This is the fixed foot of a 1,750 kg palletizing robot, and the whole machine is also hoisted by it. Measured from the swing axis at floor level, x to the rear: eight M20 anchors sit at (±250, ±350) and (±350, ±250), and two 25 mm locating pins at (300, ±300). The swing reducer's fixed half rests 185 up, with a 380 pilot and twelve M16 screws from below on a 320 circle; a 100 mm cable tube is pressed in at its centre. The reducer's turning half is 520 across, and its grease drains through the deck by an M16 × 1.5 union 70 from the axis. The foot also takes two M8 earth studs, a harness bracket under the deck and an 8 mm pin of the zeroing gauge. The turning skirt hangs to 245 up. A stop dog on it sweeps from radius 312 outward, down to 195, and meets an 80 × 60 block seated 185 up at x = -348 with 35 kN. A 404 × 160 connector plate closes the rear at x = 474, centred 95 up. The tilting moment is 16 kN m at rest; 600 are needed a year.

The base must carry a tilting moment from a 380 mm seat out to anchors 700 mm apart, and leave a room for cables underneath. One ductile iron sand casting round a core does both.

A drum 610 mm across with 22 mm walls carries the reducer on a deck 33 mm thick, stiffened by ribs below. The drum ends 240 up, 5 under the skirt. Diagonal ribs lead the load to the corners of the foot plate, which is 30 mm thick at the anchors. Only four corner pads touch the floor; they stand 5 mm proud, so milling them flat is enough.

The rear box is 186 high, which lets the stop dog pass 9 above it. The flat pad on the drum's left side ends level with the box, at 186, for the same reason: carried on up to 228, its front corner would reach 0.5 into the sweep of the dog's inner edge, about 317 from the axis at that height. The stop block stands on a boss cast up from the foot, with two M16 threads and a 20 mm dowel hole for the 35 kN. Four bosses with M24 threads take hoist rings.

CAD program (CadQuery, mm):

```python
"""Base."""

import math
import cadquery as cq

STOCK = 3
DRAFT = 1.5
LEAD = 0.8
BEVEL = STOCK + 2
MOUTH = 0.5
CLAMP_HOLE = 9  # holes by which a casting is screwed to the table
PITCH = {3: 0.5, 4: 0.7, 5: 0.8, 6: 1, 8: 1.25, 10: 1.5, 12: 1.75, 16: 2, 20: 2.5, 24: 3}
TAP_DRILL = {4: 3.3, 5: 4.2, 6: 5, 8: 6.8, 10: 8.5, 12: 10.2, 16: 14, 24: 21}
CLEARANCE = {3: 3.4, 4: 4.5, 5: 5.5, 6: 6.6, 8: 9, 10: 11, 12: 13.5, 16: 17.5, 20: 22}
SPOT = {6: 12, 8: 15, 10: 18, 12: 22, 16: 28, 20: 42}


def polar(r, angle):
    return r * math.cos(math.radians(angle)), r * math.sin(math.radians(angle))


def ring(count, pcd):
    """Points on a pitch circle, half a step off the X axis."""
    return [polar(pcd / 2, (180 + 360 * k) / count) for k in range(count)]


def corners(x, y, r=None, at=(0, 0)):
    """The four points (+-x, +-y) about at, anticlockwise; with r, as circles of an outline."""
    return [(at[0] + i * x, at[1] + j * y, *([r] if r else [])) for i, j in ((1, -1), (1, 1), (-1, 1), (-1, -1))]


def belt(circles, grow=0.0, z=0.0):
    """Lines and arcs laid anticlockwise round circles (x, y, r)."""
    circles = [(cq.Vector(x, y, z), r + grow) for x, y, r in circles]
    if len(circles) == 1:
        return cq.Wire.makeCircle(circles[0][1], circles[0][0], cq.Vector(0, 0, 1))
    pairs = list(zip(circles, circles[1:] + circles[:1]))
    ways = [math.atan2((b - a).y, (b - a).x) + math.asin((ra - rb) / (b - a).Length) for (a, ra), (b, rb) in pairs]

    def touch(centre, r, way):
        return centre + cq.Vector(math.sin(way), -math.cos(way), 0) * r

    edges = []
    for k, ((a, ra), (b, rb)) in enumerate(pairs):
        turn = (ways[k] - ways[k - 1]) % math.tau
        edges.append(cq.Edge.makeThreePointArc(*(touch(a, ra, ways[k - 1] + turn * f) for f in (0, 0.5, 1))))
        edges.append(cq.Edge.makeLine(touch(a, ra, ways[k]), touch(b, rb, ways[k])))
    return cq.Wire.assembleEdges(edges)


def lump(circles, low, high, edge=0, parting=0, draft=DRAFT, bevel=0):
    """A cast body on that outline, which holds at the parting and drafts away from it. Its far rim is rounded by edge, or bevelled."""
    slope = math.tan(math.radians(draft))
    wires = [belt(circles, -slope * abs(z - parting), z) for z in (low, high)]
    cast = cq.Workplane(obj=cq.Solid.makeLoft(wires, True))
    rim = cast.faces("<Z" if parting == high else ">Z").edges()
    if edge:
        return rim.fillet(edge)
    if bevel:
        return rim.chamfer(bevel)
    return cast


def spots(points, level, plane="XY"):
    """Points of a pattern in the plane at that level."""
    return cq.Workplane(plane).workplane(offset=level).pushPoints(points)


def turned(at, way, points):
    """A turned profile (r, z) at each point of a workplane, along its normal (way 1) or against it (-1)."""
    profile = [(r, way * z) for r, z in points]
    tool = cq.Workplane("XZ").polyline(profile).close().revolve(360, (0, 0, 0), (0, 1, 0)).val()
    return at.eachpoint(lambda loc: tool.moved(loc), True)


def seat(at, d, deep):
    """A milled round face or bore, with a lead-in chamfer at the mouth."""
    r = d / 2
    return turned(at, 1, [(0, 0), (r, 0), (r, deep - LEAD), (r + LEAD, deep), (r + LEAD, deep + 0.5), (0, deep + 0.5)])


def bore(at, way, d, deep, tap=0, tap_deep=0, ream=0, flat=False, mouth=0):
    """A drilled hole: where it starts, the way in, the drill and its depth; a thread, a reamed size or a flat bottom; how far its mouth is broken."""
    r = (ream or d) / 2
    wide = tap / 2 or r
    start = [(wide + mouth, -0.5), (wide + mouth, 0), (wide, mouth)] if mouth else [(wide, -0.5)]
    thread = [(wide, tap_deep), (r, tap_deep)] if tap else []
    step = [(d / 2, deep)] if ream else []
    point = 0 if flat else 0.3 * d
    return turned(at, way, [(0, -0.5), *start, *thread, (r, deep), *step, (0, deep + point)])


def tapped(at, way, size, deep, mouth=0):
    return bore(at, way, TAP_DRILL[size], deep + 2 * PITCH[size], size, deep, mouth=mouth)


PILOT_DEEP = 6
SWING_SEAT = 185
SWING_OUTSIDE = 520
SWING_CARRIER = 380
SWING_CARRIER_BOLTS = ring(12, 320)
GREASE_OUTLET = 70, 100  # radius and angle of the swing reducer's grease drain
BRACKET_BOLT, BRACKET_LONG = 14, 44  # feet of the harness brackets: their screws from the middle and from the end; their length
TUBE_SEAT = 100
STOP_BOLT = 24
STOP_DOWEL = 20
DOWEL_SUNK = 26

FOOT_HALF, FOOT_CUT, FOOT_THICK, FOOT_LIFT = 375, 275, 30, 5
DRUM_R, DRUM_TOP, DRUM_WALL, DECK_UNDER = 305, 240, 22, 152
TAIL_END, TAIL_HALF, TAIL_TOP, TAIL_WALL = 474, 214, 186, 16  # the connector box
PANEL_MIDDLE, PANEL_WINDOW = 95, (186, 57)
PANEL_BOLTS = [(y, PANEL_MIDDLE + z) for y in (-188, -63, 63, 188) for z in (-70, 70)]
ANCHORS = corners(250, 350) + corners(350, 250)
LOCATING_HOLES = [(300, 300), (300, -300)]
HOIST_POINTS, HOIST_TOP = corners(180, 344), 62  # M24 for four swivel hoist rings: the robot travels folded, without its blower, the arm swung 90 degrees to the side, under a spreader
ZERO_PAD_R = DRUM_R + 6
A1_STOP_X = -348
BASE_EARTHS = [((435, 150), TAIL_TOP, -1), ((385, -160), TAIL_TOP - TAIL_WALL, 1)]  # for the site's earth, and inside for the sockets'
DECK_STAND_BOLTS = [(215 + s * BRACKET_BOLT, BRACKET_BOLT - BRACKET_LONG + 2) for s in (1, -1)]  # holds the harness below the tube
BASE_CLAMPS = corners(110, 345)


def base_blank():
    a, b = FOOT_HALF - 20, FOOT_CUT - 8
    foot = [(x, y, 20) for x, y in ((a, -b), (a, b), (b, a), (-b, a), (-a, b), (-a, -b), (-b, -a), (b, -a))]
    blank = (
        lump(foot, FOOT_LIFT, FOOT_THICK + STOCK, 3, FOOT_LIFT)
        .union(lump([(0, 0, DRUM_R)], FOOT_LIFT, DRUM_TOP, 8, FOOT_LIFT))
        .union(lump(corners(150, TAIL_HALF - 20, 20, (TAIL_END - 164, 0)), FOOT_LIFT, TAIL_TOP, 8, FOOT_LIFT))
        .union(lump(corners(56, 40, 16, (A1_STOP_X + 18, 0)), FOOT_LIFT, SWING_SEAT + STOCK, 0, FOOT_LIFT, bevel=BEVEL))
    )
    pad = lump([(350, 250, 23), (250, 350, 23), (235, 235, 25)], -STOCK, FOOT_LIFT, 0, FOOT_LIFT, 8, bevel=BEVEL)
    ribs = [belt([(200, 200, r), (reach, reach, r)], 0, z) for reach, r, z in ((272, 12, FOOT_THICK), (206, 8, 170))]
    rib = cq.Workplane(obj=cq.Solid.makeLoft(ribs, True))
    for angle in range(0, 360, 90):
        blank = blank.union(pad.rotate((0, 0, 0), (0, 0, 1), angle))
        blank = blank.union(rib.rotate((0, 0, 0), (0, 0, 1), angle))
    for x, y in HOIST_POINTS:
        blank = blank.union(lump([(x, y, 30)], FOOT_THICK, HOIST_TOP + STOCK, 0, FOOT_THICK, bevel=BEVEL))
    for x, y in HOIST_POINTS:
        blank = blank.union(lump([(x, y, 28), (0.8 * x, 0.8 * y, 30)], FOOT_THICK, HOIST_TOP - STOCK, 3, FOOT_THICK))
    return (
        blank
        .union(lump(corners(36, 10, 6, (-45, 16 - ZERO_PAD_R)), FOOT_THICK, TAIL_TOP, 2, FOOT_LIFT, 1))  # the stop dog passes above it
        .cut(lump([(0, 0, SWING_OUTSIDE / 2 + 12)], SWING_SEAT + PILOT_DEEP, DRUM_TOP + 1, 8, DRUM_TOP + 1, 2))
    )


def base_room():
    """The inside, open to the floor and to the connector plate."""
    inner = DRUM_R - DRUM_WALL
    room = (
        lump(corners(110, TAIL_HALF - TAIL_WALL - 15, 15, (TAIL_END - TAIL_WALL - 125, 0)), 0, TAIL_TOP - TAIL_WALL, 8)
        .cut(cq.Workplane("XY", origin=(0, 0, -1)).circle(DRUM_R - 2).extrude(DRUM_TOP + 1))
        .union(lump([(0, 0, inner)], 0, DECK_UNDER, 12))
        .union(lump([(A1_STOP_X + 4, 0, 36), (-250, 0, 36)], 0, DECK_UNDER - 14, 8))
        .union(lump(corners(60, 90, 20, (inner, 0)), 0, DECK_UNDER - 20, 10))
    )
    rib = (
        cq.Workplane("XY", origin=((195 + inner + 8) / 2, 0, 50))
        .slot2D(inner + 8 - 195 + 18, 18)
        .extrude(DRUM_TOP - 50)
    )
    for angle in (60, 120, 240, 300):
        room = room.cut(rib.rotate((0, 0, 0), (0, 0, 1), angle))
    tube = (
        cq.Workplane("XY", origin=(0, 0, DECK_UNDER - 5))
        .circle(TUBE_SEAT / 2 - STOCK)
        .extrude(SWING_SEAT + PILOT_DEEP + 1 - DECK_UNDER + 5)
    )
    window = (
        cq.Workplane("YZ", origin=(TAIL_END - 30, 0, PANEL_MIDDLE))
        .rect(2 * PANEL_WINDOW[0], 2 * PANEL_WINDOW[1])
        .extrude(35)
        .edges("|X")
        .fillet(12)
    )
    plate = (
        cq.Workplane("XY")
        .box(12, 2 * TAIL_HALF + 4, TAIL_TOP + 2, centered=(False, True, False))
        .translate((TAIL_END, 0, 0))
    )
    return room.union(tube).union(window).union(plate)


base = base_blank().cut(base_room())

# seats
stop_seat = spots([(A1_STOP_X - 6, 0)], SWING_SEAT).rect(100, 124).extrude(STOCK + 1).edges("|Z").fillet(10)
feet = spots(corners(291, 291), 0).rect(176, 176).extrude(-(STOCK + 1)).edges("|Z").fillet(10)
base = (
    base
    .cut(seat(spots([(0, 0)], SWING_SEAT), SWING_CARRIER, PILOT_DEEP))
    .cut(seat(spots([(0, 0)], DECK_UNDER - 2), TUBE_SEAT, SWING_SEAT - DECK_UNDER + 2))
    .cut(stop_seat)
    .cut(spots(HOIST_POINTS, HOIST_TOP).circle(62 / 2).extrude(STOCK + 1))
    .cut(seat(spots(ANCHORS, FOOT_THICK), SPOT[20], STOCK))
    .cut(feet)
)

# holes in the foot
base = (
    base
    .cut(bore(spots(ANCHORS, FOOT_THICK), -1, CLEARANCE[20], FOOT_THICK + 2, mouth=MOUTH))
    .cut(bore(spots(BASE_CLAMPS, FOOT_THICK + STOCK), -1, CLAMP_HOLE, FOOT_THICK + 8, mouth=MOUTH))
    .cut(bore(spots(LOCATING_HOLES, FOOT_THICK + STOCK), -1, 24.5, FOOT_THICK + 8, ream=25, mouth=MOUTH))
    .cut(tapped(spots(HOIST_POINTS, HOIST_TOP), -1, 24, 40, mouth=MOUTH))
)

# holes in the deck and the stop seat
grease = polar(*GREASE_OUTLET)
stop_bolts = [(A1_STOP_X + STOP_BOLT, 0), (A1_STOP_X - STOP_BOLT, 0)]
base = (
    base
    .cut(bore(spots([*SWING_CARRIER_BOLTS, grease], DECK_UNDER - 1), 1, SPOT[16], STOCK + 1, flat=True))
    .cut(bore(spots(SWING_CARRIER_BOLTS, DECK_UNDER + STOCK), 1, CLEARANCE[16], 32))
    .cut(bore(spots([grease], DECK_UNDER + STOCK), 1, 14.5, 34, 16, 14))
    .cut(tapped(spots(stop_bolts, SWING_SEAT), -1, 16, 30))
    .cut(bore(spots([(A1_STOP_X, 0)], SWING_SEAT), -1, STOP_DOWEL - 0.5, DOWEL_SUNK, ream=STOP_DOWEL))
    .cut(tapped(spots(DECK_STAND_BOLTS, DECK_UNDER), 1, 6, 14))
)

# Each axis has a zero hole on either link: a gauge with two pins drops into both when the axis stands at zero.
zero_hole = cq.Workplane("XZ", origin=(0, DRUM_R - 5, DRUM_TOP - 30))
base = base.cut(bore(zero_hole, 1, 7.8, 12, ream=8, mouth=0.5 + MOUTH))

# An earth point is a bare seat 2 below the face, and the thread of an earth stud.
for at, level, way in BASE_EARTHS:
    base = base.cut(bore(spots([at], level - way), way, 18, 3, flat=True))
    base = base.cut(tapped(spots([at], level + 2 * way), way, 8, 17))

base = base.cut(tapped(spots(PANEL_BOLTS, TAIL_END, "YZ"), -1, 6, 12))

result = base
```
